- Travelling nut in a prosthetic thumb. It turns a lead screw's motion into a push on two flat links, one each side.
- Screw: stainless, M4 x 0.7, greased.
- Links: each 1.5 mm thick with a 2.04 mm eye. They lean up to 18 degrees from the screw's axis and push with up to 121 N each.
- Guides: two faces, 6.5 mm apart and even about the screw's axis, keep the nut from turning. At right angles to them the pocket is 9.4 mm wide, links included.
- Travel of the links' pivot: 13.8 mm. At the motor end a wall stands 5.2 mm behind the pivot. At the far end the screw stops 0.5 mm past the pivot.
- Thrust: 230 N outward, up to 700 N back when the thumb's back is knocked. It must not tip and jam.
- One per hand, so 300 a year.

Links that pushed beside the screw's axis would tip the nut, so its two trunnions lie on the screw's axis. They are 2 mm in diameter and in one piece with the body, 9.2 mm over both ends. With 121 N on an arm of 0.85 mm each bends at 131 MPa; a knock's 360 N make 390 MPa, which takes hard-drawn phosphor bronze. Bronze also runs well on the stainless thread.

The body is milled from solid. It is 6 mm wide between the links and 6.4 mm across the guide faces, which leaves 0.05 mm a side for sliding. The leaning links press it on a guide with up to 75 N in a grip and 170 N in a knock.

It isn't even about the trunnions. At the far end the screw stops just past them, so thread ahead would hang in the air. The nut reaches 2.3 mm ahead and 4.7 mm behind, which clears the end wall by 0.5 mm. That keeps at least 4.7 mm of full thread engaged, nearly seven turns. Chamfers of 0.4 mm break both ends of the guide faces.

The model, in CadQuery:

```python
"""Thumb nut. Its trunnions lie on the screw's axis, so that the links don't tip it."""

import cadquery as cq

FUSE_T = 1.5
LINK_PLAY = 0.2
PIN_D = 2
SCREW_D = 4
NUT_BACK = 3.2
THUMB_NUT = (-4.7, 2.3)
YOKE_W = 6

THUMB_LINKS_W = YOKE_W + LINK_PLAY + 2 * FUSE_T

trunnions = cq.Workplane("YZ").circle(PIN_D / 2).extrude(THUMB_LINKS_W / 2, both=True)

nut = (
    cq.Workplane("XY", origin=(0, 0, THUMB_NUT[0]))
    .box(YOKE_W, 2 * NUT_BACK, THUMB_NUT[1] - THUMB_NUT[0], centered=(True, True, False))
    .edges("|X")
    .chamfer(0.4)
    .union(trunnions)
    .faces(">Z")
    .workplane(origin=(0, 0, 0))
    .hole(SCREW_D)
)

result = nut
```
